Design the nut that closes a split clamp ring on the sliding leg of a walking cane. The datum is the end face of the cane's upper tube, which points down.

- The aluminium tube has an M26 x 1 outside thread, 9 mm long from that face. At first contact, keep 2 mm of it free for tightening.
- The plastic ring lies from 0 to 7 mm below the face. It is 24.8 mm across and is put in from the nut's threaded end. Its lower end tapers at 20 degrees to the axis, down to 23.6 mm.
- The leg passes through, 22 mm across and up to 23 mm when damp.
- A hand sleeve with a 27.6 mm bore is glued outside; its ledge is 8.5 mm below the face.
- Hand torque up to 3 N m, in rain. 150 a year.

Brass runs well on an aluminium thread while grease keeps the rain out (wet, it would corrode the aluminium), and C360 turns and threads cleanly from bar. The nut fills the space between the sleeve's ledge and the free thread: 15.5 mm long, with 5 mm of thread. It is 27.5 mm outside, to leave a glue line.

The cone matches the ring's 20 degrees and opens from 23.2 to 26.1 mm over 4 mm. Each turn moves the nut 1 mm and closes the ring by 0.73 mm on the diameter, so one turn is enough between free and tight on a dry leg. The 23.2 mm bore below the cone passes the damp leg.

Between cone and thread the bore stays at 26.1 mm, for the threading tool's run-out and for the ring to open round a swollen leg. That leaves a wall of only 0.7 mm, which the glued sleeve backs. Round 23 mm the ring is 25.8 mm across and sits 1.4 mm further up the cone. A thread that began level with the tube's end face, only 24.9 mm inside, would jam the leg from about 22.1 mm on. The thread therefore starts 2 mm above that face, and two turns free the damp leg, with all 5 mm of thread still engaged. Cone and thread are cut in one chucking.

The part in CadQuery (millimetres):

```python
"""Collar nut; the collar is the hand sleeve.

Z = 0 is the nut's lower end, on the sleeve's ledge, and Z points up: the tube's end face is at Z = 8.5.
Sizes that end in _AT are heights above the sole of the cane's foot.
"""

import math
import cadquery as cq

GLUE = 0.1  # room for a thin glue line, on a diameter
EDGE = 0.3  # broken edge on metal
SHAFT_AT = 299
THREAD_D = 26  # M26 x 1 (DIN 13) for the collar
COLLAR_AT = 285
COLLAR_LIP = 5.5
NUT_D = 27.6
NUT_THREAD_AT = SHAFT_AT + 2  # leaves the ring room to rise and open round a damp leg
NUT_THREAD_L = 5
NUT_AT = COLLAR_AT + COLLAR_LIP
NUT_L = NUT_THREAD_AT + NUT_THREAD_L - NUT_AT  # the collar runs on past it, and covers the thread that is left for tightening
NUT_NOSE_BORE = 23.2
NUT_ROOM_D = 26.1
NUT_LAND = 1
WEDGE = math.tan(math.radians(20))
NUT_CONE_L = (NUT_ROOM_D - NUT_NOSE_BORE) / 2 / WEDGE

nut = (
    cq.Workplane("XY")
    .circle((NUT_D - GLUE) / 2)
    .extrude(NUT_L)
    .faces("<Z")
    .edges()
    .chamfer(EDGE)
    .faces(">Z")
    .workplane()
    .cboreHole(NUT_NOSE_BORE, THREAD_D, NUT_THREAD_L)  # M26 x 1
)

# cone and room for the ring
cone, room = NUT_LAND + NUT_CONE_L, NUT_L - NUT_THREAD_L
ring_room = (
    cq.Workplane("XZ")
    .polyline([(0, NUT_LAND), (NUT_NOSE_BORE / 2, NUT_LAND), (NUT_ROOM_D / 2, cone), (NUT_ROOM_D / 2, room), (0, room)])
    .close()
    .revolve(360, (0, 0, 0), (0, 1, 0))
)

result = nut.cut(ring_room)
```
